- A lift-off hatch of 2 mm steel sheet covers an opening 416 mm wide and 228 mm high in a 2 mm table wall. Two identical pieces on its back seat its lower edge and hook it behind the wall. A latch holds the top.
- Datum: the middle of the opening's lower edge, on the wall's outer face, where the hatch's back lies.
- The first piece lies on the hatch's back and stands on the opening's edge, at height 0. It also centres the hatch sideways.
- The second lies on the back of the first, 8 mm lower, and so reaches behind the wall. It must pass through the opening when the hatch is raised; there is 14 mm of lift.
- The opening's corners have 2 mm radii.
- Load: the hatch's weight, about 2 kg or 20 N.
- Indoors, wiped with mild detergent.
- 80 pieces a year.

Two flat strips, staggered by 8 mm, make a hook without a bend. Each is laser-cut from DC01 sheet, which spot welds well to the hatch, and is powder coated.

- **Thickness, 2.5 mm:** the first strip sets the slot between the hatch and the second strip. The wall takes 2 mm of it, which leaves 0.5 mm for paint and for easy hooking. A 2 mm strip would leave nothing.
- **Length, 415.2 mm:** this gives 0.4 mm of play at each end of the 416 mm opening, so the first strip centres the hatch and the second passes through.
- **Height, 24 mm:** with the 8 mm stagger, the strips overlap by 16 mm, which is room for a row of spot welds.
- **Corners, 3 mm radius:** they clear the opening's 2 mm radii, so the strip sits on the straight edge.

The 20 N load is spread along about 400 mm of edge and decides nothing here.

CAD program (build123d, mm):

```python
"""Hatch lip.

y runs up the hatch and z points out of the wall. The origin is the middle of the strip's lower edge, on its inner face:
2.5 mm behind the brief's datum for the first piece, 5 mm behind and 8 mm below it for the second.
"""

from build123d import *

ADD = Mode.ADD


def pair(half, middle=0):
    return [middle - half, middle + half]


LIP_T = 2.5
HATCH_W = 432
HATCH_LAP = 8


def slab(xs, ys, zs, r=0, mode=ADD, plane=Plane.XY):
    with BuildSketch(plane.offset(zs[0])) as outline:
        with Locations((sum(xs) / 2, sum(ys) / 2)):
            size = abs(xs[1] - xs[0]), abs(ys[1] - ys[0])
            RectangleRounded(*size, r) if r else Rectangle(*size)
    extrude(outline.sketch, zs[1] - zs[0], dir=plane.z_dir, mode=mode)


with BuildPart() as lip:
    slab(pair(HATCH_W / 2 - HATCH_LAP - 0.4), (0, 24), (0, LIP_T), 3)

result = lip.part
```
